Design the outer end of the ring finger of a prosthetic hand, the part that touches what the user holds. It is fixed on a metal root that turns on the finger's middle joint; measure from that axis, z up the finger and y toward its back. The root is 11 mm wide, its back lies at y 4.6 and its top at z 7. From the top stands a tang 7 mm wide, 5 mm thick and 12 mm high, centred on y 0.5, with a filleted foot. Two ears of the next segment, 11.6 mm apart inside, reach z 5.2 beside the root while it swings through 91°. Between them the segment's back wall, from y 5.5 to 7, reaches z 0.5 when the finger is straight. The tip should end between its neighbours, at z 42 and 55.5. It holds 1 kg on the pad near z 42, gets knocked, and is wiped with disinfectant. One hundred are needed each year, and the neighbouring fingers need other lengths.

At 100 a year, with a different length for each finger, a mould doesn't pay. The tip is laser-sintered in PA12, smoothed and painted, which also allows a freely curved skin.

It ends at z 49. The section shrinks from 13.5 mm wide at the root to 10 mm near the end, and leans 2.3 mm toward the palm so that the pad meets the object first. A rounded cap closes it.

The pocket follows the tang with 0.2 mm all round for adhesive and 0.6 mm at its end. The 1 kg load makes about 10 N × 35 mm = 0.35 N m at the root's top. The tang carries that as a lever in its pocket, with about 2 mm of nylon at its sides, so under this load the adhesive only takes up play. But the tang is straight, and the adhesive alone keeps the tip from being pulled off it: 10 N along the finger puts less than 0.04 MPa on the tang's 290 mm², which is little for a structural adhesive.

Everything below z 7 is cut away to clear the swinging ears, except a skirt 7 mm wide at the back. It passes between the ears and covers the root down to z 2.5, which leaves 2 mm to the segment's back wall.

CAD program (build123d, mm):

```python
"""Ring fingertip."""

import math
from bisect import bisect
from collections import namedtuple
from build123d import *

X = Vector(1, 0, 0)
Y = Vector(0, 1, 0)
Finger = namedtuple("Finger", "name x y base curl length width")
FINGER_PITCH = 21.3
INNER_Y = -5.5
OUTER_Y = -7
FINGERS = [Finger("little", -1.5 * FINGER_PITCH, OUTER_Y, 4, 17, 42, 13), Finger("ring", -0.5 * FINGER_PITCH, INNER_Y, 2, 52, 49, 13.5),
           Finger("middle", 0.5 * FINGER_PITCH, INNER_Y, 1, 41, 55.5, 14), Finger("index", 1.5 * FINGER_PITCH, OUTER_Y, 0, 0, 44, 13)]
BOND = 0.1
ROOT_TOP = 7
ROOT_R = 4.6
TANG_W, TANG_T, TANG_Y, TANG_L = 7, 5, 0.5, 12
TIP_FRONT, TIP_BACK, TIP_W, TIP_T, TIP_LEAN, SKIRT_Z = -5.6, 6.5, 10, 9.6, 2.3, 2.5


def turned(p, degrees, about=(0, 0)):
    """The point that lies at p from "about" after a turn."""
    c, s = math.cos(math.radians(degrees)), math.sin(math.radians(degrees))
    return about[0] + p[0] * c - p[1] * s, about[1] + p[0] * s + p[1] * c


def outline(plane, corners):
    """A polygon; a third number rounds that corner."""
    with BuildSketch() as sketch:
        with BuildLine():
            Polyline(*[c[:2] for c in corners], close=True)
        make_face()
        for c in corners:
            if len(c) == 3:
                fillet(sketch.vertices().sort_by_distance((*c[:2], 0))[0], c[2])
    return plane * sketch.sketch


def mirrored(half):
    return half + [(-c[0], *c[1:]) for c in reversed(half)]


def across(width, middle=0):
    return middle - width / 2, middle + width / 2


def evenly(rows, count):
    """Rows at even steps, on curves that pass through the given ones without overshoot."""
    rates = [[(v - u) / (b[0] - a[0]) for u, v in zip(a, b)] for a, b in zip(rows, rows[1:])]
    slopes = [rates[0], *([2 * p * q / (p + q) if p * q > 0 else 0 for p, q in zip(a, b)] for a, b in zip(rates, rates[1:])), rates[-1]]
    out = []
    for i in range(count):
        z = rows[0][0] + (rows[-1][0] - rows[0][0]) * i / (count - 1)
        k = min(bisect([r[0] for r in rows], z), len(rows) - 1) - 1
        h = rows[k + 1][0] - rows[k][0]
        t = (z - rows[k][0]) / h
        out.append([(1 + 2 * t) * (1 - t) ** 2 * a + t * (1 - t) ** 2 * h * p + t * t * (3 - 2 * t) * b + t * t * (t - 1) * h * q
                    for a, b, p, q in zip(rows[k], rows[k + 1], slopes[k], slopes[k + 1])])
    return out


def oval(plane, half, low, high, fullness=2):
    """A closed section, 2 for an ellipse and more for a fuller one."""
    def power(v):
        return math.copysign(abs(v) ** (2 / fullness), v)

    rim = [turned((1, 0), 22.5 * k - 90) for k in range(16)]
    points = [(half * power(c), (low + high) / 2 + (high - low) / 2 * power(s), 0) for c, s in rim]
    return plane * Face(Wire([Edge.make_spline([Vector(p) for p in points], periodic=True, parameters=list(range(17)))]))


def tang(play=0):
    """The side view of the tang that a fingertip is bonded onto."""
    half = TANG_T / 2 + play
    return outline(Plane((0, TANG_Y, ROOT_TOP), x_dir=Y, z_dir=X), mirrored([(half + 1.4, -0.5), (half + 1.4, 0), (half, 0, 1.3), (half, TANG_L + 3 * play, 1)]))


finger = FINGERS[1]

half, length, cap = finger.width / 2, finger.length, 5.5
front, back = across(TIP_T, -TIP_LEAN)
rows = [(SKIRT_Z, half, TIP_FRONT, TIP_BACK, 2.7), (ROOT_TOP + 1, half, TIP_FRONT, TIP_BACK, 2.5), (0.45 * length, half - 0.9, -5.3, 5.3, 2.3), (length - 18, half - 1.2, -5.8, 5.2, 2.3),
        (length - 11, TIP_W / 2 + 0.2, front + 0.3, back + 0.6, 2.2), (length - cap, TIP_W / 2, front, back, 2.1)]  # height, half width, front, back, fullness
rows = evenly(rows, round(length / 2))
for angle in (20, 38, 54, 68, 80, 87):
    f, rise = turned((1, 0), angle)
    rows.append((length - cap + cap * rise, f * TIP_W / 2, *across(f * TIP_T, -TIP_LEAN), 2.1))
with BuildPart() as part:
    loft([oval(Plane.XY.offset(z), *section) for z, *section in rows])
    with BuildSketch():  # all under the root's top goes but a skirt at the back
        Rectangle(30, 30)
        with Locations((0, ROOT_R + 2 * BOND)):
            Rectangle(TANG_W, 5, align=(Align.CENTER, Align.MIN), mode=Mode.SUBTRACT)
    extrude(amount=ROOT_TOP, mode=Mode.SUBTRACT)
    extrude(tang(2 * BOND), TANG_W / 2 + 2 * BOND, both=True, mode=Mode.SUBTRACT)

result = part.part
```
